- Closes the top of a wheel's hub on a jewellery stand, and is the highest point that people see and touch.
- The hub is a steel tube, 9.525 mm outside with a 6.7 mm bore. Datum: its top end.
- Inside the tube stands a fixed pole with a round tip of 3.2 mm radius. The wheel hangs on that tip through this part, with the contact 3 mm below the datum.
- The wheel turns on the contact with little drag, under 12 N.
- The part stays in the tube for good and must sit central.
- Used in dry rooms, painted together with the wheel. 20,000 are needed a year.

This small round part does two jobs, and cold heading makes both shapes in one blow from C10C steel, like a round-head rivet.

Above the tube it is a hemisphere of 4.76 mm radius. It meets the tube's outside without a step and leaves no edge to catch a chain.

Below is a plug, 6.6 mm across and 3 mm long. With 0.1 mm of clearance it centres the cap in the bore. Its flat end rests on the pole's tip, and flat against round keeps the contact small and close to the axis, so drag stays low. A 0.3 mm radius on the plug's end leads it into the tube.

There is no undercut, so the piece leaves the die freely. The joint with the tube is fused all round without filler, then painted.

The part in OpenSCAD (millimetres):

```openscad
// Cap.

$fn = 96;

EDGE = 0.3;
SLEEVE_D = 9.525;
SLEEVE_BORE = 6.7; // leaves 0.2 of play on the coated pole
PLUG_D = SLEEVE_BORE - 0.1; // centres the cap and bears on the pole's tip
PLUG_L = 3;

function arc(r, from, to) =
    [for (a = [from : 360 / $fn : to]) r * [cos(a), sin(a)]];

dome = arc(SLEEVE_D / 2, 0, 90);

plug = concat(
    [[0, -PLUG_L]],
    [for (p = arc(EDGE, -90, 0)) p + [PLUG_D / 2 - EDGE, EDGE - PLUG_L]],
    [[PLUG_D / 2, 0]]
);

module cap() {
    rotate_extrude()
        polygon(concat(plug, dome));
}

cap();
```
